Each rotor of our drone has a carbon propeller clamped on top of its motor by four M3 cap screws. The screw heads must not dig into the carbon, so something has to lie between them and the hub.

The hub is 36 mm across with a flat top. Its screw holes are 3.2 mm, on a 20 mm circle, and the heads are 5.5 mm across. A 6 mm spigot on the motor comes up through the hub's centre and stands 9 mm above it.

The rotor pulls upwards with up to 85 N, so that force passes through your part to the screws. It turns at up to 6,300 rpm in spray mist, with 2.5 N·m at most, and must stay in balance. Propellers get changed in the field. 1,200 pieces a year.

It is a washer shared by all four screws: a disc of 30 mm, laser-cut from 2.5 mm 6061-T6, tumbled and anodised against the spray.

Four bare heads would press on about 63 mm² of carbon. The disc spreads the same force over up to 640 mm², ten times as much. The 85 N of lift is only 21 N per screw, so pressure on the hub matters more than strength.

The disc stays 3 mm inside the hub's edge and reaches 2.2 mm beyond the screw heads. Its centre hole is 6.3 mm, so the spigot passes and keeps the disc central. The four 3.4 mm holes are spaced evenly on the 20 mm circle. The piece is therefore symmetrical, which keeps the rotor in balance, and it fits either way up when a propeller is changed in the field.

CAD program (CadQuery, mm):

```python
"""Propeller plate."""

import cadquery as cq

CLEAR = {3: 3.4, 4: 4.5}
SPIGOT_D = 6
PROP_PCD = 20
PROP_PLATE = (30, 2.5)


plate = (
    cq.Workplane("XY")
    .circle(PROP_PLATE[0] / 2)
    .circle(SPIGOT_D / 2 + 0.15)
    .polarArray(PROP_PCD / 2, 45, 360, 4)
    .circle(CLEAR[3] / 2)
    .extrude(PROP_PLATE[1])
)

result = plate
```
